Two landing legs meet a drone's hub through this piece. The same shape, turned half round, serves the rear pair, so ten are needed a year.

Datum: centre of the hub's flat underside, z = 0, x forward, mm.
- Held by M3 cap screws from below at (48.5,±28).
- Dropper posts, 6 mm across, are drawn up against its underside by M3 screws from above: at (47,-50) and (47,44) in front, at (47,±50) when turned.
- Legs are flat bars 11 × 3, centred on x = 54 and splayed 27° outward. Their tops end at y = ±76.4, z = -4; an M3 bolt crosses each squarely at y = ±79.6, z = -10.3.
- A chute stay bears on its front face, x = 62, with 2.9 mm tapping screws at y = ±10.5, z = -4.
- A hard landing pushes up with 52 N on each leg, at y = ±135. The legs sweep forward below their sockets, so this acts at x = 80 in front and at x = 28 when turned.
- A circuit board fills the space behind x = 36.

Slanted sockets at both ends of a flat beam would take several set-ups to mill. Sintered PA12 gives them in one piece, without supports, and bends a little when the drone lands.

The beam is 20 mm wide and 8 mm thick. If the hub held it no further out than the outer post hole, 52 N at 85 mm would bend it there, where 16.6 mm of width is left: 4,420 / 177 mm³ = 25 MPa. The legs' feet stand 26 mm fore or aft of the sockets, which also twists the beam with 52 × 26 = 1,352 N mm. On the 13.3 × 8 mm beside the hole that is 1,352 / 201 mm³ = 6.7 MPa of shear. Together they make √(25² + 3 × 6.7²) = 28 MPa, under six tenths of the 48 MPa that the nylon takes.

Each socket has 2.7 mm walls on the leg's flat faces and 0.25 mm of play round it, with a flared mouth to find it. Its bolt closes the walls on the bar. Three post holes, at y = -50, 44 and 50, let one shape serve both ends. The cap screws' heads sink into 4 mm counterbores. Three slots save weight and leave 6 mm ribs for the stay's screws, which cut into 2.5 mm pilot holes.

CAD program (FreeCAD, mm):

```python
"""Gear bridge. Spans the hub's underside, z = 0; a socket at each end takes a leg."""

import math
import FreeCAD as App
import Part
from FreeCAD import Vector

M3_CLEAR = 3.4
PILOT_29 = 2.5
LEAD_IN = 0.5  # chamfer at the mouth of a socket
ARM_ANGLES = [30, 90, 150, 210, 270, 330]
ARM_Z = 126
ARM_BOLTS = (56, 82)
PLATE_T = 2
LOWER_Z = ARM_Z - PLATE_T
SKID_Y = 135
SKID_Z = 5
SPLAY = 27
LEG_X = 54
LEG_W, LEG_T = 11, 3
LEG_KNEES = (15, 116)
LEG_TOP = 129
LEG_HOLES = (10.5, 122)
BRIDGE_X, BRIDGE_T, SOCKET_WALL, LEG_PLAY = (42, 62), 8, 2.7, 0.25
SOCKET_HALF = LEG_T / 2 + LEG_PLAY + SOCKET_WALL
POST_X = 47
POST_Y = 50
KEYED_POST_Y = 44  # the front left post stands further in, so that the dropper hangs one way round only
STAY_SCREW_Y = 10.5


def sin(degrees):
    return math.sin(math.radians(degrees))


def cos(degrees):
    return math.cos(math.radians(degrees))


def polar(angle, radius):
    return radius * cos(angle), radius * sin(angle)


def span(u, v, radius):
    """The block through the bridge from u[0] to u[1] and from v[0] to v[1], its upright edges rounded."""
    block = Part.makeBox(u[1] - u[0], v[1] - v[0], BRIDGE_T, Vector(u[0], v[0], -BRIDGE_T))
    upright = [e for e in block.Edges if e.BoundBox.ZLength > BRIDGE_T / 2]
    return block.makeFillet(radius, upright)


def outline(points):
    """The closed wire through the points."""
    return Part.makePolygon([*points, points[0]])


def bore(at, along, d, depth):
    """A round hole."""
    return Part.makeCylinder(d / 2, depth, at, along)


def flared(at, across, upward, u, v):
    """The chamfer round a rectangular mouth that runs along upward; u lies along x, v along across."""
    def mouth(height, grow):
        x = Vector(u / 2 + grow, 0, 0)
        y = across * (v / 2 + grow)
        centre = at + upward * height
        return outline([centre - x - y, centre + x - y, centre + x + y, centre - x + y])

    return Part.makeLoft([mouth(0, LEAD_IN), mouth(2 * LEAD_IN, -LEAD_IN)], True, True)


def splayed(out, along):
    """(y, z) of a point on the left leg's plane: so far outboard of it, so far up it from the skid. Here z counts from the ground, 124 below the hub's underside."""
    return SKID_Y + out * cos(SPLAY) - along * sin(SPLAY), SKID_Z + out * sin(SPLAY) + along * cos(SPLAY)


half, wall = SOCKET_HALF - SOCKET_WALL, SOCKET_HALF
reach = (LOWER_Z - SKID_Z) / cos(SPLAY)
lean = wall * sin(SPLAY) / cos(SPLAY)


def on_leg(side, *points):
    return [(side * y, z - LOWER_Z) for y, z in (splayed(*p) for p in points)]


def leg_block(side, half_width, *points):
    """The outline on the leg's plane, extruded half_width each way from LEG_X."""
    wire = outline([Vector(LEG_X - half_width, y, z) for y, z in on_leg(side, *points)])
    return Part.Face(wire).extrude(Vector(2 * half_width, 0, 0))


end = splayed(0, reach)[0]
corners = [(BRIDGE_X[0], -POST_Y - 6), (LEG_X - LEG_W / 2 - 2, -end), (BRIDGE_X[1], -end), (BRIDGE_X[1], end), (LEG_X - LEG_W / 2 - 2, end), (BRIDGE_X[0], POST_Y + 6)]
bridge = Part.Face(outline([Vector(x, y, -BRIDGE_T) for x, y in corners])).extrude(Vector(0, 0, BRIDGE_T))
for y in ((-21, -STAY_SCREW_Y - 3), (3 - STAY_SCREW_Y, STAY_SCREW_Y - 3), (STAY_SCREW_Y + 3, 21)):
    bridge = bridge.cut(span((BRIDGE_X[0] + 4, BRIDGE_X[1] - 4), y, 3))

for side in (1, -1):
    socket = leg_block(side, LEG_W / 2 + 2, (-wall, LEG_KNEES[1] + 1), (wall, LEG_KNEES[1] + 1), (wall, reach - lean), (-wall, reach + lean))
    bridge = bridge.fuse(socket).removeSplitter()
    outward, upward = Vector(0, side * cos(SPLAY), sin(SPLAY)), Vector(0, -side * sin(SPLAY), cos(SPLAY))
    mouth = Vector(LEG_X, *on_leg(side, (0, LEG_KNEES[1] + 1))[0])
    seat = Vector(LEG_X, *on_leg(side, (-wall, LEG_HOLES[1]))[0])
    tower = polar(side * ARM_ANGLES[0], ARM_BOLTS[0])
    for tool in (
        leg_block(side, LEG_W / 2 + LEG_PLAY, (-half, LEG_KNEES[1]), (half, LEG_KNEES[1]), (half, LEG_TOP), (-half, LEG_TOP)),
        flared(mouth, outward, upward, LEG_W + 2 * LEG_PLAY, 2 * half),
        bore(seat, outward, M3_CLEAR, 2 * wall),
        bore(seat, outward * -1, 9.5, 8),
        bore(Vector(*tower, 0), Vector(0, 0, -1), M3_CLEAR, BRIDGE_T),
        bore(Vector(*tower, -BRIDGE_T), Vector(0, 0, 1), 6.5, BRIDGE_T / 2),
        bore(Vector(BRIDGE_X[1], side * STAY_SCREW_Y, -BRIDGE_T / 2), Vector(-1, 0, 0), PILOT_29, 11),
    ):
        bridge = bridge.cut(tool)

for y in (-POST_Y, KEYED_POST_Y, POST_Y):  # one piece serves front and rear
    bridge = bridge.cut(bore(Vector(POST_X, y, 0), Vector(0, 0, -1), M3_CLEAR, BRIDGE_T))

result = bridge.removeSplitter()
Part.show(result)
```
